In a rotary evaporator a 7 mm FEP feed tube slopes down through the condenser and on into the vapour tube, and condensate that drips onto it would follow it back into the flask; this part must shed those drops first. It sits on the feed tube 10 mm uphill of the vapour tube's mouth, and leaves the condenser together with the feed tube through a ground glass socket that narrows to 15 mm. On the way it passes under the cooling coil, whose lowest turn comes within 7.1 mm of the feed tube's axis. The slope can be set from 0° to 45°, the part carries only its own weight in vapour of water, ethanol and acetone at up to 99 °C, and 3,000 are needed a year.

A collar round the feed tube is enough: water running down the tube meets a step, gathers at its lower edge and falls into the condenser.

- **Outside, 14 mm.** The step stands 3.5 mm proud of the tube. It still passes the 15 mm socket with 0.5 mm a side, so the feed tube can be drawn out for cleaning with the ring on it. Under the coil a dead straight tube would leave the ring less than 0.1 mm, but more than 6 mm is free below, so the tube is let sag there as it is drawn past.
- **Bore, 6.7 mm.** This is 0.3 mm under the tube, so the ring grips by itself and can be pushed to its place. No glue or clip meets the solvent.
- **Length, 4 mm.**

PTFE resists all three liquids, and water does not wet it, so its drops let go easily. Ethanol and acetone wet it partly; they are shed by the step, since their way back to the tube leads up the ring's lower face. The ring is turned from PTFE rod, drilled and parted off, needing no tool of its own; tube of 14 x 6.7 mm is not a stock size.

The part in CadQuery (millimetres):

```python
"""Drip ring. Throws condensate off the feed tube ahead of the vapour tube; it passes the condenser's ground glass socket."""

import cadquery as cq

FEED_TUBE_D = 7
DRIP_D = 14
DRIP_T = 4

DRIP_BORE = FEED_TUBE_D - 0.3

result = cq.Workplane("XY").circle(DRIP_D / 2).circle(DRIP_BORE / 2).extrude(DRIP_T)
```
